Design the weld-on end for the gas pipes of a glovebox purifier. One pattern must serve all 28 places on a machine, 8400 a year.

Datum is the middle of the joint. A centring ring keeps the two flange faces 3.9 mm apart. Face and rim follow ISO 2861 size 40: 55 mm outside, recess 41.2 x 2.5 mm, rim 3 mm, back sloping at 15°. The clamp reaches 8 mm back from the datum and is closed by hand with a wing nut.

Most are welded to the end of a tube 40 mm outside and 36 inside. Four stand in a 40.1 mm hole in a flat 3 mm wall and are welded from its inner side. Three more stand in holes of 40.1 or 40.2 mm: one in a 4 mm lid, one in the 3 mm wall of a tube 396 mm outside, and one in the side of a tube 52 mm outside and 48 inside, whose axis is 46 mm from the datum. Up to 35 mm from the datum is free for your part. It carries clean dry gas at up to 60 m³/h, and on some pipes full vacuum.

One part for 28 places means that its back end must suit a tube and a wall alike. A straight neck does both. It is 40 mm outside and 36 inside, the same as the tube, so the butt weld joins equal walls of 2 mm and the gas meets no step.

The neck ends 28 mm behind the face, which is 30 mm from the middle of the joint. Set flush with the inside of a 3 mm wall, it leaves 27 mm outside. The clamp takes 8 of those, so 19 mm remain for fingers, and the weld's heat stays away from the seal face. The tightest place is the side of the 52 mm tube, where 12 mm remain. There the square end reaches only 0.6 mm into the wall at the sides of the hole and stands 8 mm into the bore at the crown, so this one is welded from outside.

The material is 304, which welds to stainless pipe without filler of another kind and holds vacuum uncoated. At 8400 a year I turn it from hollow bar, since solid bar would turn the whole 36 mm bore into chips.

The part in build123d (millimetres):

```python
"""KF40 flange."""

from math import radians, tan
from build123d import *

PIPE_D = 40
PIPE_BORE = 36
STUB = 30
KF = {40: (55, 41.2, PIPE_D, PIPE_BORE), 25: (40, 26.2, 28, 24), 50: (75, 52.2, 52, 48)}  # ISO 2861: outside, recess, tube, bore


def outline(points):
    """A sketch through corners (x, y) or (x, y, radius); a negative radius is a chamfer."""
    with BuildSketch() as sketch:
        with BuildLine():
            Polyline(*[p[:2] for p in points], close=True)
        make_face()
        for p in points:
            if len(p) > 2 and p[2]:
                (fillet if p[2] > 0 else chamfer)(sketch.vertices().sort_by_distance((p[0], p[1], 0))[0], abs(p[2]))
    return sketch.sketch


def turned(profile, on=Location(), mode=Mode.ADD):
    """A profile of (r, z) revolved about z of a place."""
    revolve(on * (Plane.XZ * outline(profile)), Axis(on.position, Plane(on).z_dir), mode=mode)


def kf_profile(size, length, bore=None):
    """ISO 2861 small flange: its face on z = 0, its neck running to -length."""
    outside, recess, tube, clear = KF[size]
    inner, back = (clear if bore is None else bore) / 2, 3 + (outside - tube) / 2 * tan(radians(15))
    return [(inner, -KF_RECESS), (recess / 2, -KF_RECESS), (recess / 2, 0), (outside / 2, 0), (outside / 2, -3), (tube / 2, -back), (tube / 2, -length), (inner, -length)]


KF_GAP, KF_RECESS = 3.9, 2.5  # the centring ring's web, and the seat of its lip
size = 40
length = STUB - KF_GAP / 2
bore = None

with BuildPart() as part:
    turned(kf_profile(size, length, bore))

result = part.part
```
